Job: take the drive from a 15-tooth pinion and hand it to an 11-tooth pinion on the same axis, over an obstacle. One per servo, 10,000 a year. Datum: underside of this wheel's teeth on its own axis, z up, mm.
- Driving pinion: module 0.3, 20 degrees, shift +0.65, centres 8.4, teeth at z -0.5 to 1.4; ratio 41:15.
- A fixed bridge, 6.6 across, stands on the axis up to z 2.0. On it lie a bush flange and a 5 mm shim, whose top at z 2.6 carries this gear.
- Driven pinion: 11 teeth, module 0.3, shift +0.4, full teeth from z 5.8 up. Below that its teeth go on for 3.1 as a stub, 3.62 across, round a pin.
- Neighbouring gears: one 5.5 across at 8.4 from the axis, from z 1.9 up; another passes over at z 6.4.
- Torque 0.24 N m at stall, before friction losses.

With the bridge standing where a hub would be, the wheel becomes a bell: the teeth hang round the bridge, and the gear rests on the shim inside. The 7 mm bore clears the bridge by 0.2 mm a side and is 2.6 deep, up to the shim's top.

The toothed rim is 1.4 wide and 12.5 across. Above it the neighbour leaves a radius of only 5.6, so the bell narrows to 9 mm, with 1 mm of wall, and then to a 6.4 mm hub. It ends at z 5.8, 0.6 under the gear that passes over.

The solid roof, 3.2 thick, has a toothed hole for the pinion's stub. Flanks carry the 0.24 N m, and a countersink at the top guides the teeth in.

It is turned outside from 16MnCr5 bar, hollowed in a second chucking, broached, hobbed and case-hardened.

The part in CadQuery (millimetres):

```python
"""Second wheel. A bell, whose toothed rim hangs down round the bridge."""

import math
import cadquery as cq

DECK_Z = 23.2  # joint of middle case and top case, level with the gear deck
LEAD_IN = 0.3
# Meshes: pinion teeth, wheel teeth, module, shift, backlash
MESH_2 = (15, 41, 0.3, 0.65, 0.05)  # the shift leaves a rim of 1.2 tooth depths round the pinion's bore
MESH_3 = (11, 45, 0.3, 0.4, 0.025)
PRESSURE_ANGLE = 20
BUSH_FLANGE_T = 0.3
SHIM_T = 0.3
WHEEL_1_W = 1
WHEEL_2_W = 1.4
STUB_2_D = 3.6
SOCKET_ROOT_GAP = 0.1  # the stub is tight on its tips and bears on both flanks
SOCKET_MOUTH = 0.2  # the countersink, this much wider than the stub, meets the teeth's thin tips first and clocks them
WHEEL_GAP = 0.5  # between gears that pass over each other; 0.3 is left when the lower one floats up
BELL_D, BELL_BORE_D, BELL_SHOULDER_H, BELL_HUB_D, BELL_H = 9, 7, 4.2, 6.4, 5.8
GEAR_1_Z = DECK_Z + BUSH_FLANGE_T
GEAR_2_Z = GEAR_1_Z + WHEEL_1_W + WHEEL_GAP
BRIDGE_H = 3.8
BRIDGE_Z = DECK_Z + BRIDGE_H
BELL_DEPTH = BRIDGE_Z + BUSH_FLANGE_T + SHIM_T - GEAR_2_Z


def polar(r, angle):
    return r * math.cos(angle), r * math.sin(angle)


def lead_in(d, way, size=LEAD_IN):
    """The chamfer at the mouth of a bore that runs up (way 1) or down (-1) from z = 0."""
    return cq.Solid.makeCone(d / 2 + size, d / 2, size, cq.Vector(0, 0, 0), cq.Vector(0, 0, way))


# Gears: teeth, module, shift, backlash
def pinion_of(mesh):
    pinion, _, module, shift, _ = mesh
    return pinion, module, shift, 0


def wheel_of(mesh):
    _, wheel, module, shift, backlash = mesh
    return wheel, module, -shift, backlash


def tip_d(gear):
    teeth, module, shift, _ = gear
    return module * (teeth + 2 + 2 * shift)


def root_d(gear):
    teeth, module, shift, _ = gear
    return module * (teeth - 2.5 + 2 * shift)


def half_tooth(r, gear):
    """Half the angle that an involute tooth spans at radius r."""
    teeth, module, shift, backlash = gear
    pressure = math.radians(PRESSURE_ANGLE)
    roll = math.acos(min(module * teeth / 2 * math.cos(pressure) / r, 1))
    thickness = math.pi / 2 + 2 * shift * math.tan(pressure) - backlash / module
    return thickness / teeth + (math.tan(pressure) - pressure) - (math.tan(roll) - roll)


def gear_outline(gear):
    """Spur teeth, the first one along +x."""
    teeth = gear[0]
    root, tip, pitch = root_d(gear) / 2, tip_d(gear) / 2, 2 * math.pi / teeth
    flank = [(r, half_tooth(r, gear)) for r in (root, (root + tip) / 2, tip)]
    outline = cq.Workplane("XY").moveTo(*polar(root, -flank[0][1]))
    for at in (k * pitch for k in range(teeth)):
        rising = [polar(r, at - half) for r, half in flank]
        falling = [polar(r, at + half) for r, half in reversed(flank)]
        outline = (
            outline.threePointArc(rising[1], rising[2])
            .threePointArc(polar(tip, at), falling[0])
            .threePointArc(falling[1], falling[2])
            .threePointArc(polar(root, at + pitch / 2), polar(root, at + pitch - flank[0][1]))
        )
    return outline.close()


def socket_corners(mesh, stub_d):
    """The toothed hole that takes a pinion's stub teeth."""
    gear = pinion_of(mesh)
    teeth = gear[0]
    inner, outer = root_d(gear) / 2 + SOCKET_ROOT_GAP, stub_d / 2
    half = max(r * half_tooth(r, gear) for r in (inner, (inner + outer) / 2, outer))
    sides = [(inner, -half), (outer, -half), (outer, 0), (outer, half), (inner, half)]
    return [polar(r, 2 * math.pi * k / teeth + math.asin(side / r)) for k in range(teeth) for r, side in sides]


def socket(mesh, stub_d, depth):
    """What a wheel loses to the toothed hole, whose countersunk mouth lies at z = depth."""
    core = root_d(pinion_of(mesh))
    mouth = lead_in(core, -1, (stub_d + SOCKET_MOUTH - core) / 2)
    return (
        cq.Workplane("XY")
        .polyline(socket_corners(mesh, stub_d))
        .close()
        .extrude(depth)
        .union(cq.Workplane(obj=mouth).translate((0, 0, depth)))
    )


result = (
    gear_outline(wheel_of(MESH_2))
    .extrude(WHEEL_2_W)
    .union(cq.Workplane("XY").circle(BELL_D / 2).extrude(BELL_SHOULDER_H))
    .union(cq.Workplane("XY").circle(BELL_HUB_D / 2).extrude(BELL_H))
    .cut(cq.Workplane("XY").circle(BELL_BORE_D / 2).extrude(BELL_DEPTH))
    .cut(socket(MESH_3, STUB_2_D, BELL_H))
)
```
